A welding positioner's cradle tilts on an 85 mm pin. On the pin's outer end we need a piece that does two jobs: it carries the two cams that trip the end-of-tilt switches, and it keeps the cradle from sliding along its axis.

- Pin end: two M8 threads, 44 mm apart, one above the other when level.
- Behind it, round the pin, a bronze thrust washer, 125 mm outside. Side thrust is about 1.2 kN, on a floor 1° out of level.
- Cams: 28 mm across, each held by an M4 screw 1.5 mm outward of its centre, which goes 7 mm deep.
- Screws, when level, seen from outside and counted anticlockwise from forward: radius 41.3 mm at 29.4°, and 59.9 mm at 113.8°.
- The switches' plungers wait 9 mm beyond the pin's end and may touch nothing but the cams.

One per machine, 40 a year.

Both jobs suit a plain disc: laser-cut from 8 mm S235, tumbled, countersunk and tapped.

The outer cam sets the diameter. Its centre lies 58.4 mm from the axis and its edge 14 mm further, at 72.4. A 150 mm disc carries it fully and covers the 125 mm washer too.

Thickness is caught between two neighbours. The plungers leave 9 mm, and the M4 screws need 7 mm of thread without coming out at the back, where the washer rubs. At 8 mm there is 1 mm to spare at each.

The two M8 screws are countersunk, so their heads lie flush and nothing but a cam can meet a plunger. They are far stronger than 1.2 kN asks.

The cam holes are threaded right through. Fine setting isn't the disc's business: each cam turns on its off-centre screw.

The model, in FreeCAD:

```python
"""Cam disc."""

import math
import FreeCAD as App
import Part
from FreeCAD import Vector

TILT_RANGE = 135
DISC_D, DISC_T, DISC_BOLTS = 150, 8, 44
SWITCH_ANGLE = 20
SWITCH_AT = ((14, 17), (14, -46))
PLUNGER_X, PLUNGER_D, PLUNGER_R, PLUNGER_GAP = 22, 7, 3, 1
SWITCH_TRIP = 2  # of 5 mm of travel: a switch opens part way up its cam's flank, just at the end of the tilt
CAM_D = 28
CAM_LAND = 0.5
CAM_SLOPE = 30
CAM_OFFSET = 1.5  # its screw is off centre: turning the cam sets the end by 1.5 to 2 degrees either way
CAM_RUN = 1 / math.tan(math.radians(CAM_SLOPE))
CAM_REACH = (CAM_D + PLUNGER_D) / 2 - PLUNGER_R * (1 - math.tan(math.radians(CAM_SLOPE / 2))) - (PLUNGER_GAP + SWITCH_TRIP - CAM_LAND) * CAM_RUN
CLEAR = {3: 3.4, 4: 4.5, 5: 5.5, 6: 6.6, 8: 9, 10: 11, 12: 13.5, 16: 17.5, 20: 22}  # ISO 273 medium
SINK = 2.24  # ISO 10642 heads, in diameters


def polar(radius, angle):
    return radius * math.cos(math.radians(angle)), radius * math.sin(math.radians(angle))


def turned(point, angle):
    x, y = polar(1, angle)
    return point[0] * x - point[1] * y, point[0] * y + point[1] * x


def circle_of(diameter, count, start=0, centre=(0, 0)):
    return [(centre[0] + x, centre[1] + y) for x, y in (polar(diameter / 2, start + 360 * k / count) for k in range(count))]


def cam_place(plunger, tilt, way):
    """Radius and angle on the disc of the cam that trips this plunger at this tilt."""
    radius = math.hypot(*plunger)
    return radius, tilt + math.degrees(math.atan2(plunger[1], plunger[0]) + way * 2 * math.asin(CAM_REACH / 2 / radius))


PLUNGERS_AT = [turned((x + PLUNGER_X, y), SWITCH_ANGLE) for x, y in SWITCH_AT]
CAMS = [cam_place(PLUNGERS_AT[0], 0, -1), cam_place(PLUNGERS_AT[1], TILT_RANGE, 1)]
CAM_SCREWS = [polar(radius + CAM_OFFSET, angle) for radius, angle in CAMS]
DISC_SCREWS = circle_of(DISC_BOLTS, 2, 90)


def through(shape, points, d):
    """Holes of diameter d along z, through all."""
    box = shape.BoundBox
    for x, y in points:
        shape = shape.cut(Part.makeCylinder(d / 2, box.ZLength + 2, Vector(x, y, box.ZMin - 1)))
    return shape


def sunk(shape, places, d):
    """Through holes for ISO 10642 screws that go in along -z of each place."""
    head = SINK * d / 2
    for x, y, z in places:
        drill = Part.makeCylinder(CLEAR[d] / 2, 21, Vector(x, y, z - 20))
        sink = Part.makeCone(0, head, head, Vector(x, y, z - head))
        shape = shape.cut(drill).cut(sink)
    return shape


disc = Part.makeCylinder(DISC_D / 2, DISC_T)
disc = sunk(disc, [(x, y, DISC_T) for x, y in DISC_SCREWS], 8)
disc = through(disc, CAM_SCREWS, 4)

result = disc
Part.show(result)
```
